Polished specimens of up to 1.5 kg lie face down on a microscope table, viewed from below. A ring is needed to bridge the table's large opening. The table has a recess 113 mm across and 1.6 mm deep round a 109 mm hole. A loose insert, 70 mm across and 1 mm thick, sits in the ring for small samples; large ones lie on the ring itself with the insert taken out. Both must present their faces level with the table top, so that focus stays the same. The ring lifts out by hand and is wiped with water and 70% ethanol. One is used in each of 1,000 microscopes a year.

Level faces fix the thickness at 1.6 mm, and the insert's seat at 1 mm deep. That leaves a lip only 0.6 mm thick under the insert, so I want steel, not aluminium. Stainless 303 also stands the ethanol, and it is blackened to keep glare down near the lens.

The lip reaches in to a 64 mm opening and supports the insert on 3 mm all round. If a 15 N specimen bears on just 20 mm of its inner edge, the lip's root sees 15 x 3.15/(20 x 0.6²/6), about 39 MPa.

The outside is 112.7 mm, which gives 0.15 mm of room all round, and the insert has the same. Both drop in without tools and barely shift. The ring is turned and parted from tube, since a solid bar would mostly become chips. A 0.4 mm bevel breaks the upper outer edge.

CAD program (CadQuery, mm):

```python
"""Stage ring."""

import cadquery as cq

RING_D, RING_T, INSERT_D, INSERT_T = 113, 1.6, 70, 1

ring = (
    cq.Workplane("XY")
    .circle((RING_D - 0.3) / 2)
    .extrude(-RING_T)
    .faces(">Z")
    .edges()
    .chamfer(0.4)
)
ring = ring.cut(cq.Workplane("XY").circle((INSERT_D - 6) / 2).extrude(-RING_T))
ring = ring.cut(cq.Workplane("XY").circle((INSERT_D + 0.3) / 2).extrude(-INSERT_T))

result = ring
```
